Body of the swivelling wheel unit under the front of a floor robot. It must turn endlessly and freely about the drive shaft while the shaft turns at its own speed.

- Datum: swivel axis on the floor, heights go up.
- Drive shaft: 3 mm journal from 14.5 to 22.5.
- Bevel gear below the journal: 12.8 mm across, top at 14.5. Its pinion on the axle reaches 7.8 mm from the swivel axis.
- Gearbox floor above, at 19: the front of the robot rests on this part, normally with 1.1 N, with 100 N if someone leans on it.
- Axle: 2 mm, height 8. It comes in from below with pinion and wheels already fitted; a cap then closes the underside.
- Wheels: 16 mm across, from 9.6 to 14 mm either side of the axis.
- The well round it has a 36.7 mm bore.
- Hair and dust get in. 200,000 a year.

The axle arrives complete, so its bearings have to be open below. I cut them as 2.2 mm notches in the side walls. They also let the part draw from a two-part mould without slides. Nylon suits it: tough, and good against greased steel.

The box is 18.6 mm wide, which leaves about 0.3 mm to each wheel, and 28 mm long, with room for the bevel gears. Its walls are 1.3 mm thick. Two posts outside the gears take the cap's screws.

A 33 mm disc roofs the box at 16.6 mm, just over the wheels, and keeps 1.8 mm from the well's wall.

On the disc stands a ring of 14 to 16 mm diameter that carries the robot: 100 N on 47 mm² is 2.1 MPa. It steadies the unit better than the 5.6 mm hub alone would. That hub holds the journal in a 3.2 mm bore over 4.2 mm.

The part in CadQuery (millimetres):

```python
"""Carrier."""

import math
import cadquery as cq

WALL = 1.5
DRAFT = 1.0  # degrees, on the hub
RIB_DRAFT = 0.6  # degrees, on the box's walls, the posts and their pilot holes
PLAY = 0.2  # between mouldings
LEAD_IN = 0.3
RUN_D = 2.2  # moulded bore that a shaft turns in
JOURNAL_RUN_D = 3.2
THRUST_D = 5.6
PILOT_D = 1.7
POST_D = 4.8
WELL_TOP = 19
WHEEL_D = 16
AXLE_Z = WHEEL_D / 2
CARRIER_D, CARRIER_W, CARRIER_L, CARRIER_ROOF, CARRIER_HUB = 33, 18.6, 28, 16.6, 14.7
CARRIER_FOOT = AXLE_Z - RUN_D / 2
CAP_SCREWS = [(0, 10.8), (0, -10.8)]


def lean(height, angle=RIB_DRAFT):
    """How far a drafted face moves over that height."""
    return abs(height) * math.tan(math.radians(angle))


def revolved(*profile):
    """Revolves a profile of (radius, height) points about z."""
    return cq.Workplane("XZ").polyline(profile).close().revolve(360, (0, 0, 0), (0, 1, 0))


def post(d, start, end, angle=0):
    """A round post or hole of diameter d at its end, drafted wider toward its start."""
    return revolved((0, start), (d / 2 + lean(end - start, angle), start), (d / 2, end), (0, end))


def bore(d, mouth, end):
    """A straight hole with a lead-in at its mouth."""
    inward = math.copysign(LEAD_IN, end - mouth)
    return revolved((0, mouth), (d / 2 + LEAD_IN, mouth), (d / 2, mouth + inward), (d / 2, end), (0, end))


def pilot(mouth, end):
    """The drafted hole that a tapping screw cuts its thread in."""
    r, inward = PILOT_D / 2, math.copysign(LEAD_IN, end - mouth)
    return revolved((0, mouth), (r + LEAD_IN, mouth), (r, mouth + inward), (r - lean(end - mouth, RIB_DRAFT), end), (0, end))


def carrier_box(wide, narrow, grow=0):
    """A disc with two flats that face x, drafted from the height where it is widest to the height where it is narrowest."""
    r, x = CARRIER_L / 2 + grow, CARRIER_W / 2 + grow
    y = math.sqrt(r**2 - x**2)
    return (
        cq.Workplane(cq.Plane((0, 0, wide), (1, 0, 0), (0, 0, narrow - wide)))
        .moveTo(x, -y)
        .lineTo(x, y)
        .threePointArc((0, r), (-x, y))
        .lineTo(-x, -y)
        .threePointArc((0, -r), (x, -y))
        .close()
        .extrude(abs(narrow - wide), taper=RIB_DRAFT)
    )


roof_top = CARRIER_ROOF + 1.3
carrier = (
    post(CARRIER_D, CARRIER_ROOF, roof_top)
    .union(carrier_box(CARRIER_ROOF, CARRIER_FOOT))
    .cut(carrier_box(CARRIER_FOOT, CARRIER_ROOF, -WALL + PLAY))
)
for x, y in CAP_SCREWS:
    carrier = carrier.union(post(POST_D, CARRIER_ROOF, CARRIER_FOOT, RIB_DRAFT).translate((x, y, 0)))
    carrier = carrier.cut(pilot(CARRIER_FOOT, CARRIER_ROOF - 0.5).translate((x, y, 0)))

# thrust ring that bears the body
ring = revolved((6.8, roof_top), (8.2, roof_top), (8, WELL_TOP - 0.05), (7, WELL_TOP - 0.05))

# the axle's bearings
bearings = (
    cq.Workplane("YZ")
    .moveTo(-RUN_D / 2, AXLE_Z - 0.05)
    .lineTo(-RUN_D / 2 - 0.1, CARRIER_FOOT - 0.5)
    .lineTo(RUN_D / 2 + 0.1, CARRIER_FOOT - 0.5)
    .lineTo(RUN_D / 2, AXLE_Z - 0.05)
    .threePointArc((0, AXLE_Z - 0.05 + RUN_D / 2), (-RUN_D / 2, AXLE_Z - 0.05))
    .close()
    .extrude(CARRIER_W, both=True)
)

result = (
    carrier.union(post(THRUST_D, CARRIER_ROOF, CARRIER_HUB, DRAFT))
    .union(post(THRUST_D, roof_top, WELL_TOP - 0.05, DRAFT))
    .union(ring)
    .cut(bore(JOURNAL_RUN_D, CARRIER_HUB, WELL_TOP))
    .cut(bearings)
)
```
